A rover's camera looks out through its front wall, where it meets stones and pipe ends first. Design the piece that surrounds and guards the lens.

- Datum: the lens axis at the wall's outer face.
- The lens barrel is 15 mm across and stands 6.7 mm out of the wall. Its glass must keep a wide view.
- A rubber ring seals the barrel in a wall recess 18.2 mm across. This piece must keep the ring in.
- The wall offers four M4 threads, 8 mm deep, at x ±19.05, y ±9.5.
- Lamps 12 mm across stand at x ±57.15, y 8, and must stay clear.
- It is the most visible part of the front, and is wetted and scraped.
- Make 150 a year.

To guard the lens, the piece has to stand further out than the barrel. I make it 9.5 mm thick, which leaves the barrel 2.8 mm back from the front.

The 16 mm bore clears the 15 mm barrel yet covers the outer 1.1 mm of the seal's recess, so the ring cannot creep out. At the front the bore flares at 90 degrees to 21 mm. Seen from the middle of the glass, the rim then lies about 74 degrees off the axis.

It is milled from 6061-T6, with everything that shows cut from the front in one set-up, and anodised gold. The block measures 63.5 × 38.1 mm, well inside the lamps. Bevels of 2.5 mm leave no sharp front edge to catch. The four M4 screws are countersunk, so that their heads do not stand out either.

The model, in CadQuery:

```python
"""Bezel."""

import cadquery as cq

CLEAR = {2: 2.4, 3: 3.4, 4: 4.5}
BEZEL_W, BEZEL_H, BEZEL_T, BEZEL_BEVEL = 63.5, 38.1, 9.5, 2.5
BEZEL_SCREWS = [(i * 19.05, j * 9.5) for i in (-1, 1) for j in (-1, 1)]
BEZEL_SINK, BEZEL_BORE, BEZEL_FLARE = 9.6, 16, 21

bezel = (
    cq.Workplane("XY")
    .box(BEZEL_W, BEZEL_H, BEZEL_T, centered=(True, True, False))
    .faces(">Z")
    .edges()
    .chamfer(BEZEL_BEVEL)
    .faces(">Z")
    .workplane()
    .cskHole(BEZEL_BORE, BEZEL_FLARE, 90)
    .faces(">Z")
    .workplane()
    .pushPoints(BEZEL_SCREWS)
    .cskHole(CLEAR[4], BEZEL_SINK, 90)
)

result = bezel
```
